Lid for a belt gearbox that drives one axis of a cutting table. It closes the case, carries the servo and supports the pinion shaft's end.

Datum is the shaft's axis. The case spans u = −52 to 116, v = ±52. Four M6 bolts pass through lid and case at u = −43 and 108, v = ±43, with 7 mm holes in the case. Two 4 mm pins stand 8 out of the case at (−46, 30) and (108, 30). The case also has two M5 threads, at (55, 43) and (108, 0). The servo has a 60 mm flange, a 50 x 3 pilot and four M5 screws on a 70 circle. Its centre is at (70, −20) and must slide ±1.5 along u to tension the belt; belt pull peaks at 330 N. The shaft's 12 x 24 x 6 bearing must float axially on a wave washer 1 mm high. 360 a year.

The servo has to slide, so the lid can't hold its threads. The pilot gets a slot 53 x 50 and each screw one of 8.5 x 5.5. The screws go into two steel nut bars lying in grooves milled from below, 64 x 10.4. The bars move with the motor but can't turn. In a 10 mm lid the grooves are 6.5 deep and leave a 3.5 web to clamp on.

The bearing seat is 24.015 across, so the outer ring slides, and 7 deep for bearing and washer. A 20 mm hole behind it leaves a ledge for the washer.

A round hole on one pin and a 5 x 4.04 slot on the other fix the lid without fighting small errors in pin distance. Two M5 screws hold it while the main bolts are out. It is 6061, milled from both sides and anodised.

CAD program (build123d, mm):

```python
"""Gear lid."""

import math
from build123d import *

PX = (1, 0, 0)
PZ = (0, 0, 1)
NZ = (0, 0, -1)
ORIGIN = (0, 0, 0)
CUT = Mode.SUBTRACT
LEAD_IN = 0.5
BELT_PLAY = 1.5  # a motor slides so far each way to tension its belt
CLEAR = {3: 3.4, 4: 4.5, 5: 5.5, 6: 6.6, 8: 9}
BEARINGS = {"608": (8, 22, 7), "688": (8, 16, 5), "705 pair": (5, 14, 10), "708 pair": (8, 22, 14), "3805": (25, 37, 10), "6001": (12, 28, 8),
            "6809": (45, 58, 7), "6901": (12, 24, 6), "6902": (15, 28, 7)}
DOWEL_SLOT = {d: (d + 1, d + 0.04) for d in (4, 6)}
CASE_OUTLINE = [(-52, -52, 8), (116, -52, 8), (116, 52, 8), (-52, 52, 8)]
LID_T = 10
CASE_BOLTS = [(u, v) for u in (-43, 108) for v in (-43, 43)]
LID_SCREWS, LID_DOWELS = [(55, 43), (108, 0)], [(u, 30) for u in (-46, 108)]
MOTOR_AT = (70, -20)  # suits a 342-3GT belt on 24 and 96 teeth
NUT_BAR_L = 60
NUT_BAR_W = 10
LID_WEB = 3.5
LID_FLOAT, WAVE_H = 0.015, 1  # the lid's bearing slides in its seat, on a wave washer that preloads it and the shaft's other bearing
NUT_GROOVE = (NUT_BAR_L + 2 * BELT_PLAY + 1, NUT_BAR_W + 0.4)
SERVO = {60: (60, 50, 3, 70, 5, 7.5, 14, 30), 40: (40, 30, 2.5, 46, 4, 5, 8, 25)}


def facing(point, way):
    return Location(Plane(origin=point, z_dir=way))


def at_z(points, z):
    return [(x, y, z) for x, y in points]


def boss(points, way, d, length, mode=Mode.ADD):
    with Locations(*[facing(p, way) for p in points]):
        Cylinder(d / 2, length, align=(Align.CENTER, Align.CENTER, Align.MIN), mode=mode)


def drill(points, way, d, depth):
    boss(points, way, d, depth, CUT)


def countersink(points, way, d, depth):
    with Locations(*[facing(p, way) for p in points]):
        Cone(d / 2, d / 2 - depth, depth, align=(Align.CENTER, Align.CENTER, Align.MIN), mode=CUT)


def seat(points, way, d, depth):
    """A bore that fits, with its lead-in."""
    drill(points, way, d, depth)
    countersink(points, way, d + 2 * LEAD_IN, LEAD_IN)


def slots(points, way, length, width, depth, along=PX):
    """Round-ended."""
    with BuildSketch(*[Plane(origin=p, x_dir=along, z_dir=way) for p in points]) as sketch:
        SlotOverall(length, width)
    extrude(sketch.sketch, depth, dir=way, mode=CUT)


def prism(plane, corners, length, mode=Mode.ADD):
    """Extrudes an outline; a corner's third number is its radius."""
    with BuildSketch(plane) as sketch:
        Polygon(*[c[:2] for c in corners], align=None)
        for c in corners:
            if len(c) > 2 and c[2]:
                fillet(sketch.vertices().sort_by_distance((c[0], c[1], 0))[0], c[2])
    extrude(sketch.sketch, length, dir=plane.z_dir, mode=mode)


def servo_holes(frame, centre=(0, 0)):
    """Four holes on a 60 mm flange, two on a 40 mm one."""
    r = SERVO[frame][3] / 2 * math.sqrt(0.5)
    return [(centre[0] + u * r, centre[1] + v * r) for u in (-1, 1) for v in (-1, 1) if frame == 60 or u == v]


NUT_BARS = [(MOTOR_AT[0], v) for _, v in servo_holes(60, MOTOR_AT)[:2]]

with BuildPart() as part:
    prism(Plane.XY, CASE_OUTLINE, LID_T)
    drill([ORIGIN], PZ, 20, LID_T)
    seat([(0, 0, LID_T)], NZ, BEARINGS["6901"][1] + LID_FLOAT, BEARINGS["6901"][2] + WAVE_H)
    slots([(*MOTOR_AT, 0)], PZ, SERVO[60][1] + 2 * BELT_PLAY, SERVO[60][1], LID_T)  # pilot of a 60 mm servo
    slots(at_z(servo_holes(60, MOTOR_AT), 0), PZ, CLEAR[5] + 2 * BELT_PLAY, CLEAR[5], LID_T)
    slots(at_z(NUT_BARS, 0), PZ, *NUT_GROOVE, LID_T - LID_WEB)
    drill(at_z(CASE_BOLTS, 0), PZ, 7, LID_T)
    drill(at_z(LID_SCREWS, 0), PZ, CLEAR[5], LID_T)
    drill(at_z(LID_DOWELS[:1], 0), PZ, 4, LID_T)
    slots(at_z(LID_DOWELS[1:], 0), PZ, *DOWEL_SLOT[4], LID_T)

result = part.part
```
